In a car charger, live and neutral must each pass through a leakage sensor that stands on the circuit board. Live also passes through a current transformer. This part carries one pole over the board and through these rings. Datum: the sensor's centre on the board's top face, mm.

- Current: 16 A without a time limit, at 230 V.
- Sensor: bore 12, outside 28, height 13.
- Transformer: centre (-10, 35), bore 5, outside 17, height 10.
- Live runs from (-3.8, 0) to (-10, 35), neutral from (3.8, 0) to (10, 35).
- Board: 1.6 thick, with 2.7 holes at these four points, soldered underneath. Plastic ribs lie 2.4 below it.
- At least 3 mm between the two poles.
- Two per charger, 60,000 a year.

Both poles span the same distance, √(6.2² + 35²) = 35.5 mm, so one staple serves for live and neutral.

I bend it from copper wire 2.5 mm across. Its section is 4.9 mm², and about 71 mm of it loses 16² × 0.0178 × 0.071 / 4.9 = 0.07 W, which needs no cooling. The wire passes the 5 mm transformer bore with 1.25 mm to spare all round.

The crossbar's centreline lies 17 mm above the board. Its underside is then at 15.75 mm and clears the 13 mm sensor. The bends have a 5 mm radius, twice the wire's diameter, so the copper is not overstretched. They begin at 12 mm, above the transformer.

In the sensor's bore the two wires stand 7.6 - 2.5 = 5.1 mm apart. They are also insulated, with only the ends left bare for solder. The legs reach 3 mm below the board's top face: 1.4 mm comes through for the joint, and 1 mm is left to the ribs.

CAD program (CadQuery, mm):

```python
"""Link. Its origin is the middle of the foot outside the sensor, on the board's top face;
x runs to the foot in the sensor's bore, z up from the board.
The ring and pole positions below count from the board's centre, not the sensor's."""

from math import dist
import cadquery as cq

POLE_X = {"L": -31, "N": -11, "PE": 29}
LEG_LENGTH = 3
LEAK_RING, LOAD_RING = (-21, 15), (POLE_X["L"], 50)
LINKS = [((POLE_X[pole], LOAD_RING[1]), (LEAK_RING[0] + x, LEAK_RING[1])) for pole, x in (("L", -3.8), ("N", 3.8))]
LINK_D = 2.5
LINK_H = 17
LINK_BEND = 5
LINK_SPAN = dist(*LINKS[0])

path = (
    cq.Workplane("XZ")
    .moveTo(0, -LEG_LENGTH)
    .lineTo(0, LINK_H - LINK_BEND)
    .tangentArcPoint((LINK_BEND, LINK_H), relative=False)
    .lineTo(LINK_SPAN - LINK_BEND, LINK_H)
    .tangentArcPoint((LINK_SPAN, LINK_H - LINK_BEND), relative=False)
    .lineTo(LINK_SPAN, -LEG_LENGTH)
)

link = cq.Workplane("XY").workplane(offset=-LEG_LENGTH).circle(LINK_D / 2).sweep(path)

result = link
```
